A water purifier's control pod hangs on the front of its cabinet. This part ties the pod to the chassis through the front cover, which is too soft to carry it. Datum: x from the cabinet's centre, y back from its front, z from the bench.

- Chassis front wall: a flat steel face at y 131.
- Front cover's inner face at y 87, clamped between this part and the pod.
- Four M4 screws come from the front at x ±30, z 492 and 522. Nothing can be held behind them during assembly.
- A 6.35 mm tube enters at x 0, z 500, and turns down at y 112. A 7 mm cable runs straight back at x 0, z 524.
- Users pull a push-on part off the pod's outlet with up to 15 N downward, at y 4.
- Indoors, but spills that get into the covers' seam above drain down the front of the chassis wall, over this part; 500 a year.

The part has to bridge 131 - 87 = 44 mm and leave its middle free for a tube and a cable. A hat section does both: 1.5 mm DC01 steel, laser-cut, bent and spot-welded to the front wall by the lips along its two sides. It is painted together with the wall after welding, with the nuts' threads masked, because spilt water would rust bare DC01.

The hat is 90 mm wide and runs upright for 56 mm. Its ends are open, so the tube can turn down inside it. A slot 42 x 18 mm in the face, from z 491 to 533, lets both tube and cable through.

The pull of 15 N acts 87 - 4 = 83 mm in front of the face. Over the 30 mm between the screw rows that makes 15 x 83 / 30 = 42 N on the upper pair, or 21 N a screw, which is little for M4. The four holes are 5.4 mm and take pressed-in nuts, since no spanner reaches behind them.

The model, in CadQuery:

```python
"""Pod bracket, drawn lying on its lips.

x is the brief's; z runs forward from the chassis front wall (the brief's y 131), and y runs up from the brief's z 510.
"""

import cadquery as cq

WALL = 3
NOTCH_Y = 84
CLINCH_4 = (4, 5.4, 7.9, 2)
SHEET = 1.5
BEND = 3
LIP = 17
FRONT_Y = 131
POD_FIX = [(x, z) for x in (-30, 30) for z in (492, 522)]
BRACKET = (90, 56)
BRACKET_Z = 510


def hat(width, height, length):
    """A hat section that stands on z = 0 and runs along y."""
    outer = width / 2
    inner = outer - SHEET
    end = outer - SHEET / 2 + LIP
    return (
        cq.Workplane("XZ")
        .polyline([
            (-end, 0), (-inner, 0), (-inner, height - SHEET),
            (inner, height - SHEET), (inner, 0), (end, 0),
            (end, SHEET), (outer, SHEET), (outer, height),
            (-outer, height), (-outer, SHEET), (-end, SHEET),
        ])
        .close()
        .extrude(length / 2, both=True)
        .edges("|Y and (not (<X or >X or <Z or >Z))")
        .fillet(BEND - SHEET)
        .edges("|Y and (<Z or >Z) and (not (<X or >X))")
        .fillet(BEND)
    )


def make_pod_bracket():
    height = FRONT_Y - NOTCH_Y - WALL
    return (
        hat(BRACKET[0], height, BRACKET[1])
        .copyWorkplane(cq.Workplane("XY", origin=(0, 0, height)))
        .pushPoints([(x, z - BRACKET_Z) for x, z in POD_FIX])
        .circle(CLINCH_4[1] / 2)
        .moveTo(0, 2)
        .slot2D(42, 18, 90)
        .cutBlind(-SHEET)
    )


result = make_pod_bracket()
```
